A thin metal capsule senses up to 10 kPa of dry gas, briefly 12 kPa. This part feeds it and holds it to the gauge's socket. Heights run forward from the socket's flat seat, distances from the port's centre.

The port is a 4 mm bore. A recess round it, 8.2 mm across and 1.15 mm deep, holds a 5 x 1.5 mm O-ring, which your face must close metal to metal. The gas passage enters the bore from below, 2.7 mm under the seat, and must stay open. Two M3 screws come through the socket 7 mm to either side and end 3.2 mm above the seat. A step in the socket stands 11 mm below the centre.

The capsule's rear wall is 0.08 mm 316L foil with a 4.1 mm hole. Its back face belongs at 4.3 mm, and its waves start 5.5 mm out. The foil must never feel tightening torque, and the joint to it must be gas-tight from -60 to +60 °C. We build 8,000 a year.

Gas force is no problem here: 0.012 N/mm² over the 8.2 mm recess is 0.6 N. What matters is a tight seat and a foil that isn't strained in assembly.

The nipple is turned from 316 bar, which welds to the 316L foil. A 20 mm flange, 3.8 mm thick, spans the O-ring and both screws and stays 1 mm clear of the socket's step. Its M3 holes are tapped, so the screws turn from behind and pull the flange straight down. They engage over 3.2 mm, about one diameter.

The spigot is 3.9 mm across and 2.4 mm long. It centres the capsule in the bore and stops 0.3 mm short of the gas passage. A 2 mm hole runs right through.

On the foil's side, a 9 mm land stands 0.5 mm above the flange, so the waves further out don't touch it. A 4 mm pilot centres the foil's hole with 0.05 mm all round for the laser weld.

The part in CadQuery (millimetres):

```python
"""Capsule nipple."""

import cadquery as cq

M3 = 3
CLOSE = 0.1  # play of the holes that locate a piece
PORT_D = 4
NIPPLE_D, NIPPLE_L, NIPPLE_H, NIPPLE_BORE = PORT_D - CLOSE, 2.4, 4.3, 2
FLANGE_D = 20
FLANGE_H = 3.8
FLANGE_X = 7
LAND_D, PILOT_D, PILOT_H = 9, 4, 0.5  # the rear diaphragm's seat

nipple = (
    cq.Workplane("XY")
    .circle(FLANGE_D / 2)
    .extrude(FLANGE_H)
    .faces("<Z")
    .workplane()
    .circle(NIPPLE_D / 2)
    .extrude(NIPPLE_L)
    .faces("<Z")
    .edges()
    .chamfer(0.2)
    .faces(">Z")
    .workplane()
    .circle(LAND_D / 2)
    .extrude(NIPPLE_H - FLANGE_H)
    .faces(">Z")
    .workplane()
    .circle(PILOT_D / 2)
    .extrude(PILOT_H)
    .faces(">Z")
    .workplane()
    .hole(NIPPLE_BORE)
    .pushPoints([(-FLANGE_X, 0), (FLANGE_X, 0)])
    .hole(M3)
)

result = nipple
```
